On top of a drone, a thin mast carries a round housing with a satellite receiver and compass. Design the fitting between mast and housing. Heights run down from the housing's flat underside; angles are seen from the mast's side.

- Housing: plastic, about 25 g with its contents. It has pilot holes for 2.2 mm tapping screws, with heads 4 mm across, on a 15 mm circle at 0°, 110° and 250°.
- Mast: a 4 mm rod that ends 3 mm below the underside. A flat 0.5 mm deep and 6 long, centred 5 mm from that end, faces 225°.
- The compass's heading must stay fixed to the mast, and the housing must fit only one way.
- Nothing magnetic.
- Dry outdoor use, with vibration from the rotors.
- 200 a year.

Heading matters more than strength here, because the housing weighs only about 25 g. I turn the fitting from 6061-T6, which is not magnetic. Its set screw and the three tapping screws must be austenitic stainless steel, because ordinary steel ones, this close to the compass, would pull its heading off.

A flange 22 mm across and 2 thick bears on the housing. Its three 2.4 mm holes follow the uneven angles, so it goes on only one way. The barrel is 8 mm across, which leaves the screw heads 1.5 mm of room.

The barrel ends 13 mm from the housing. Its 4.1 mm bore is 10 mm deep, two and a half times the mast's diameter, and leaves a 3 mm floor. An M2.5 set screw at 225°, 8 mm from the housing, presses on the middle of the mast's flat and fixes the heading. The 2 mm wall gives it about four threads, so adhesive in the bore backs it up against vibration.

The model, in CadQuery:

```python
"""Mast head."""

import math
import cadquery as cq

CLEAR = {2: 2.4, 2.5: 2.9, 3: 3.4}
LEAD_IN = 0.4
MAST_BORE = 4.1
MAST_HEAD, MAST_HEAD_SCREWS, MAST_HEAD_SOCKET = ((22, 2), (8, 13)), 15, 10
MAST_FLAT_AT = 5
MAST_FLAT_ANGLE = 135
MAST_HEAD_ANGLES = (0, 110, 250)


def polar(r, angle):
    """The point at radius r along a direction."""
    return (r * math.cos(math.radians(angle)), r * math.sin(math.radians(angle)))


def circle_at(d, angles):
    return [polar(d / 2, angle) for angle in angles]


MAST_HEAD_POINTS = circle_at(MAST_HEAD_SCREWS, MAST_HEAD_ANGLES)


def set_hole(d, z, angle, m):
    """Through the socket's wall, toward the mast's flat."""
    plane = cq.Plane(origin=(*polar(d / 2, angle), z), xDir=(0, 0, 1), normal=(*polar(-1, angle), 0))
    return cq.Workplane(plane).circle(m / 2).extrude(d / 2)


(flange_d, flange_height), (socket_d, socket_height) = MAST_HEAD

flange = (
    cq.Workplane("XY")
    .circle(flange_d / 2)
    .pushPoints(MAST_HEAD_POINTS)
    .circle(CLEAR[2] / 2)
    .extrude(flange_height)
)

socket = (
    cq.Workplane("XY")
    .circle(socket_d / 2)
    .extrude(socket_height)
    .union(flange)
    .faces(">Z")
    .edges()
    .chamfer(0.5)
    .faces(">Z")
    .workplane()
    .hole(MAST_BORE, MAST_HEAD_SOCKET)
    .faces(">Z")
    .edges(cq.selectors.RadiusNthSelector(0))
    .chamfer(LEAD_IN)
)

result = socket.cut(
    set_hole(socket_d, socket_height - MAST_HEAD_SOCKET + MAST_FLAT_AT, -MAST_FLAT_ANGLE, 2.5)
)
```
